A drone's satellite antenna needs a clear view of the sky. Please design the post that lifts it at least 200 mm above the equipment deck.

The antenna weighs 60 g, is 60 mm across and has an M8 stud 12 mm long on its axis. At the bottom, the post stands on a round plate 40 mm in diameter. One M8 screw comes up through it on the post's axis and reaches 12.5 mm above the plate. There is nothing else to fasten to.

Someone will grab it during service, so allow 50 N sideways at the top. It stands in the rain. Twelve a year are enough.

Both neighbours fasten with M8 on the axis, so the simplest post is a solid bar with a thread in each end. A tube would need two threaded plugs and two more joints.

I use 16 mm drawn 6061-T6 bar, 240 mm long. The diameter leaves 4 mm of metal round each thread. A 50 N pull at the top gives 12 N m, and at the drilled foot that is 12 N m / 377 mm³ = 32 MPa, well below yield.

Each end is drilled and tapped 20 mm deep, so neither the 12 mm stud nor the 12.5 mm of screw can bottom before its joint is tight. The lathe only faces, drills and taps; the drawn surface stays as the outside. Black anodising protects it from the weather.

CAD program (CadQuery, mm):

```python
"""Mast."""

import cadquery as cq

MAST_D = 16
MAST_H = 240

MAST_TAP = 20

mast = (
    cq.Workplane("XY")
    .circle(MAST_D / 2)
    .extrude(MAST_H)
    .cut(cq.Workplane("XY").circle(8 / 2).extrude(MAST_TAP))
    .cut(cq.Workplane("XY", origin=(0, 0, MAST_H)).circle(8 / 2).extrude(-MAST_TAP))
)

result = mast
```
